- Covers the joint where a bed actuator's square tube meets its round plastic neck, and closes the mouth of a wire duct there.
- Datum: the neck's front face, on the tube's axis.
- Tube: 35 mm square, 6.5 mm corner radius, running forward from the datum. Six grooves, 0.3 mm deep, run along each side.
- Neck: Ø44 mm at the face, with a lobe that reaches 26.2 mm from the axis on one lower diagonal.
- Duct mouth: in that lobe, 7.4 mm wide, open out to 24 mm from the axis.
- Room forward: 17 mm, where staked bridges in the tube begin.
- Room rearward: 5 mm, where an upright boss begins.
- It slides on from the front over the finished tube.
- No working load; knocks and wet wiping. IP54 at the joint.
- 20,000 a year.

Nothing loads this cover, so its shape follows the joint and the two limits of room. It is moulded in PC-ABS V0 with 2.2 mm walls.

The outer skirt is 53 mm square and 19 mm long: 15 mm forward of the neck's face and 4 mm back over it. That clears both the bridges and the boss. It drafts by 1° towards the front.

Inside, a second sleeve fits round the tube, with a bore of 35.6 mm at the front and 35.3 mm at the neck. Its end bears flat on the neck along the four sides and on the lobe. At the other three corners it misses the neck: the bore's corner lies 22.2 mm from the axis, and the neck ends at 22 mm. At 40 mm square with 8 mm corners it reaches about 24.8 mm along the diagonal, so it covers the duct's mouth, which ends at 24 mm.

Sealant on the sleeve's end and on the tube, where it must fill the grooves, closes the joint along the sides and at the lobe. At the other three corners that alone would leave the seam of tube and neck open to the rear, short of IP54. So before the collar slides on, each of them gets a bead of sealant across that seam, 3 mm wide and 10 mm long; the sleeve then pushes it against the neck's edge. The sleeve misses the neck over about 4 mm of each corner, so the bead runs 3 mm past the gap at both ends and closes the joint there too. The sealant is also all that holds the collar, which I accept for a part without load.

The model, in CadQuery:

```python
"""Collar. Origin on its front face, X toward the rear; it slides over the tube, and its sleeve bears on the neck's face at X = 15."""

import cadquery as cq

DRAFT, SLIGHT = 1, 0.6
TUBE_X = -266
TUBE_L = 202
TUBE_W = 35
TUBE_R = 6.5
COLLAR_X, COLLAR_L, COLLAR_W, COLLAR_R = -79, 19, 53, 10
COLLAR_SLEEVE_W, COLLAR_SLEEVE_R = 40, 8  # the sleeve's end covers the mouth of the wires' duct
NECK_X = TUBE_X + TUBE_L
SHELL_WALL = 2.2


def drawn(sketch, start, end, angle=0.0):
    """A sketch extruded between two offsets along X, narrowing toward the end by the draft angle."""
    plane = "YZ" if end > start else "ZY"
    return (
        cq.Workplane(plane, origin=(start, 0, 0))
        .placeSketch(sketch)
        .extrude(abs(end - start), taper=angle)
    )


def square(width, radius):
    return cq.Sketch().rect(width, width).vertices().fillet(radius)


seat = NECK_X - COLLAR_X
collar = (
    drawn(square(COLLAR_W, COLLAR_R), COLLAR_L, 0, DRAFT)
    .faces("<X")
    .edges()
    .fillet(2)
    .cut(drawn(square(COLLAR_W - 2 * SHELL_WALL, COLLAR_R - SHELL_WALL), COLLAR_L, SHELL_WALL, DRAFT))
    .union(drawn(square(COLLAR_SLEEVE_W, COLLAR_SLEEVE_R), SHELL_WALL, seat, SLIGHT))  # it misses the neck at three corners, which beads of sealant close
    .cut(drawn(square(TUBE_W + 0.6, TUBE_R + 0.3), 0, seat, SLIGHT))
)

result = collar
```
